At the rear of a clamp's hollow steel handle, a 1/4-20 UNC adjusting screw needs a thread that takes 5.5 kN of thrust, directed away from the handle. The handle's end face is the datum: a ring of 11.5 mm outside and 6.5 mm inside, central on the screw and cut through at the bottom by a slot 5.4 mm wide. It is 16MnCr5 sheet, hardened after all joining is done, and the screw's head comes to 14 mm behind the datum at its innermost setting. We need 100,000 a year.

The thrust tries to pull this piece off the handle, so the joint matters as much as the thread. I use 16MnCr5 again: it welds to the handle and hardens with it.

An 11 mm collar, 1.7 mm thick, butts on the end face and backs a weld through the full wall. The ring between 11 and 6.5 mm, less the slot, has about 48 mm², so the weld sees 5,500 / 48 = 115 MPa on average. The slot leaves the ring's centroid 1.1 mm above the screw's axis, and its section modulus at the slot's edges is about 60 mm³. Bending adds 5,500 × 1.1 / 60 = 100 MPa there, so the peak is about 215 MPa. The hardened steel's core yields at about 600 MPa, nearly three times that.

Behind the collar a 9.5 mm barrel brings the length to 7.7 mm. That gives nearly six turns of thread, more than one screw diameter, and leaves over 6 mm to the screw's head. The wall outside the thread is 1.6 mm.

The plain stepped shape suits cold forming. The thread is tapped after welding, so the weld can't distort it, and a 6.8 mm countersink leads the screw in.

CAD program (CadQuery, mm):

```python
"""Bush. The collar, which butts on the handle's end, stands on z = 0."""

import cadquery as cq

THREAD = 6.35
BUSH_D, BUSH_L = 9.5, 7.7  # a piece of its own, as the handle's rolled end can't be tapped
COLLAR_D, COLLAR_L = 11, 1.7
MOUTH_D = 6.8

bush = (
    cq.Workplane("XZ")
    .polyline([
        (0, 0),
        (COLLAR_D / 2, 0),
        (COLLAR_D / 2, COLLAR_L / 2),
        (BUSH_D / 2, COLLAR_L),
        (BUSH_D / 2, BUSH_L),
        (0, BUSH_L),
    ])
    .close()
    .revolve(360, (0, 0, 0), (0, 1, 0))
)
bush = bush.edges(cq.selectors.NearestToPointSelector((0, 0, COLLAR_L / 2))).fillet(1)
bush = bush.edges(cq.selectors.NearestToPointSelector((0, 0, COLLAR_L))).fillet(0.5)
bush = bush.edges(">Z").fillet(0.4)

bush = (
    bush.faces(">Z")
    .workplane(origin=(0, 0, BUSH_L))
    .cskHole(THREAD, MOUTH_D, 90)
)

result = bush
```
